Close the upper end of an upright 30 × 30 mm aluminium profile, so that nobody touches the sawn edge. From the profile's axis there is a round core hole of 6.8 mm at the centre and a 4.1 mm hole at (11.6, 11.6). In the middle of the -x side, a bracket's tongue, 8.1 mm wide and 1 mm deep, lies in the profile's slot and rises past its end. A steel sheet passes over the column 3.5 mm above the cut. No load acts on the part apart from hands, and it should go on and come off without tools. The station uses one, 100 a year.

Printing in PA12 suits 100 small pieces a year. The plate is 30 × 30 mm and 3 mm thick, which leaves 0.5 mm under the steel sheet. Its upper edge is chamfered by 0.6 mm for the hand.

An 8 mm peg goes into the core hole. Four ribs on it measure 7.2 mm across and are squashed in the 6.8 mm hole, so that the cap holds by friction and takes up the scatter of both the print and the extrusion. Between the ribs the peg is 6.5 mm thick, so that they alone touch the hole. A peg only 0.06 mm thicker than the hole would jam: squeezing solid PA12 (1700 MPa) by that much gives about 25 MPa all round, and at a friction of 0.3 it would take over 1 kN to push the peg in, far too much for a hand. The ribs stand only on the 2 mm next to the plate. Squashed by 0.2 mm, each bears on a strip 0.35 mm wide. At PA12's yield of about 45 MPa and the same friction, four ribs of 7 mm would hold with about 130 N, too much for fingers on the edge of a 3 mm plate; four of 2 mm hold with just under 40 N. The first print must show that the cap comes off by hand.

One round peg alone would let the cap turn. A second, 3.7 mm thick and 4 mm long, stands loosely in the corner hole and keeps the sides in line. A notch 8.9 mm wide and 1.4 mm deep in the -x edge lets the tongue pass with 0.4 mm to spare.

The part in OpenSCAD (millimetres):

```openscad
// Column cap.

$fn = 96;

CAP_T = 3;
CAP_PEG = 8;
CRUSH = 0.2;  // the caps' pegs hold by ribs that are squashed by this much
PEG_PLAY = 0.3;  // between the ribs the peg is thinner than its hole by this much
RIB_L = 2;  // short ribs next to the plate let the cap come off by hand
SLOT8_MOUTH = 8.2;  // slot 8 of the 30 and 40 profile series
COLUMN = 30;
COLUMN_CORE = 6.8;
COLUMN_PORT = 11.6;
TONGUE_W = SLOT8_MOUTH - 0.1;  // the bracket's tongue, which lies in the column's slot
TONGUE_T = 1;
CORNER_R = 2;
CHAMFER = 0.6;
eps = 0.01;

module plate() {
    c = COLUMN / 2 - CORNER_R;
    hull()
        for (x = [-c, c], y = [-c, c])
            translate([x, y, 0]) {
                cylinder(r = CORNER_R, h = CAP_T - CHAMFER);
                translate([0, 0, CAP_T - CHAMFER])
                    cylinder(r1 = CORNER_R, r2 = CORNER_R - CHAMFER, h = CHAMFER);
            }
}

// A sharp rib on a peg that points down, with its foot at the origin and its crest towards +x; its end slopes.
module crush_rib(length) {
    intersection() {
        translate([0, 0, -length - 1])
            linear_extrude(length + 1 + eps)
                polygon([[-0.2, -0.35], [CRUSH, 0], [-0.2, 0.35]]);
        rotate([90, 0, 0])
            linear_extrude(2, center = true)
                polygon([[-1, -length], [0, -length], [1, 3 - length], [1, 1], [-1, 1]]);
    }
}

module ribbed_peg(bore) {
    r = (bore - PEG_PLAY) / 2;
    rotate_extrude()
        polygon([
            [0, -CAP_PEG], [r - CHAMFER, -CAP_PEG], [r, CHAMFER - CAP_PEG],
            [r, eps], [0, eps]
        ]);
    for (turn = [45:90:315])
        rotate([0, 0, turn])
            translate([bore / 2, 0, 0])
                crush_rib(RIB_L);
}

difference() {
    union() {
        plate();
        ribbed_peg(COLUMN_CORE);
        translate([COLUMN_PORT, COLUMN_PORT, -4])
            cylinder(d = 3.7, h = 4 + eps);
    }
    // passes the bracket's tongue
    translate([-COLUMN / 2 - 1, -TONGUE_W / 2 - 0.4, -1])
        cube([TONGUE_T + 0.4 + 1, TONGUE_W + 0.8, CAP_T + 2]);
}
```
